This 10-inch propeller turns anticlockwise, seen from above, on two of a quadcopter's four motors, so 20,000 are needed a year. It should lift 38 N at 13,100 rpm for no more than the motor's 0.62 N m. It sits on a flat 17 mm seat, from which a 5 mm threaded shaft stands up 16 mm; a 1 mm washer and a lock nut 6.2 mm high go on top. The nearest rotor's axis is 277 mm away. It flies outdoors and meets grass and grit.

At 1,372 rad/s a blade of about 4.8 g, centred 57 mm out, pulls with some 510 N. Its root section of about 40 mm² then sees 13 MPa, with the thrust's bending on top. Glass-filled nylon takes this, stays tough in grass, and can be moulded with the blades' twist in one shot.

Three blades on 254 mm leave 23 mm to the next rotor. The pitch is about 128 mm, or 5 inches, at 90 mm radius. With 7% camber I estimate 38 N for 0.6 N m, to be tested. The blades thin from 3.6 mm near the hub to 1 mm at the tip, which keeps mass away from where it pulls most. The trailing edge is 0.6 mm thick, so that the mould fills.

The hub covers the seat and is 7.5 mm high, so washer and nut end 1.3 mm below the shaft's tip. Six pockets from below even out its wall, and a rib between them runs to each blade.

The model, in CadQuery:

```python
"""Propeller CCW."""

import math
import cadquery as cq

BLADES, HUB_D, HUB_H, HUB_BORE, HUB_DRAFT, HUB_EDGE_R = 3, 17, 7.5, 5.1, 1, 0.4
HUB_POCKET_D, HUB_POCKET_AT, HUB_POCKET_DEPTH = 2.8, 5.5, 5.5
BLADE = [(4.4, 6.9, 4, -6.9, 1.9, 5.2), (8.5, 6.6, 4.8, -6.6, 1.6, 4.2), (13, 7.2, 5.8, -7.2, 1.2, 3.6), (20, 8.4, 7.2, -8.5, 0.7, 3.5), (32, 9.5, 8.5, -9.9, 0.5, 3.2), (50, 10.2, 8.2, -9.3, 1.1, 2.7),
         (70, 10.4, 7.2, -7.8, 1.9, 2.2), (90, 9.3, 6.1, -6.2, 2.6, 1.8), (106, 7.5, 5.3, -5, 2.9, 1.5), (117, 5.4, 4.7, -4.2, 3, 1.2), (123, 3.4, 4.3, -3.7, 3.1, 1.1), (127, 0.4, 3.8, -3.1, 3.2, 1)]
CAMBER, TRAILING_EDGE = 0.07, 0.6  # with this camber a rotor should give 38 N for 0.6 N m at 13,100 rpm: an estimate, to be tested


def mean_line(row, way, t):
    """The middle of a blade's section, t from 0 at the leading to 1 at the trailing edge."""
    r, lead_y, lead_z, trail_y, trail_z, _ = row
    return cq.Vector(r, way * (lead_y + (trail_y - lead_y) * t), lead_z + (trail_z - lead_z) * t + 4 * CAMBER * (lead_y - trail_y) * t * (1 - t))


def blade_section(row, way):
    """A NACA four-digit section with a blunt trailing edge."""
    def skin(u):
        t = u * u
        half = 5 * row[5] * (0.2969 * abs(u) - 0.126 * t - 0.3516 * t**2 + 0.2843 * t**3 - 0.1036 * t**4) + TRAILING_EDGE / 2 * t
        return mean_line(row, way, t) + cq.Vector(0, 0, math.copysign(half, u))

    points = [skin(k / 6) for k in range(-6, 7)]
    return cq.Wire.assembleEdges([cq.Edge.makeSpline(points, parameters=list(range(len(points)))), cq.Edge.makeLine(points[-1], points[0])])


way = 1

lean = math.tan(math.radians(HUB_DRAFT))
blade = cq.Workplane(obj=cq.Solid.makeLoft([blade_section(row, way) for row in BLADE]))

prop = (
    cq.Workplane(obj=cq.Solid.makeCone(HUB_D / 2, HUB_D / 2 - lean * HUB_H, HUB_H))
    .rotate((0, 0, 0), (0, 0, 1), 180 / BLADES)
    .faces(">Z").edges().fillet(HUB_EDGE_R)
)
for k in range(BLADES):
    prop = prop.union(blade.rotate((0, 0, 0), (0, 0, 1), k * 360 / BLADES))
prop = prop.cut(cq.Workplane("XY").circle(HUB_BORE / 2).extrude(HUB_H))

pocket = cq.Solid.makeCone(HUB_POCKET_D / 2, HUB_POCKET_D / 2 - lean * HUB_POCKET_DEPTH, HUB_POCKET_DEPTH)
pockets = (
    cq.Workplane("XY")
    .polarArray(HUB_POCKET_AT, 90 / BLADES, 360, 2 * BLADES)  # a rib between two pockets runs to each blade
    .eachpoint(lambda loc: pocket.moved(loc))
)

result = prop.cut(pockets)
```
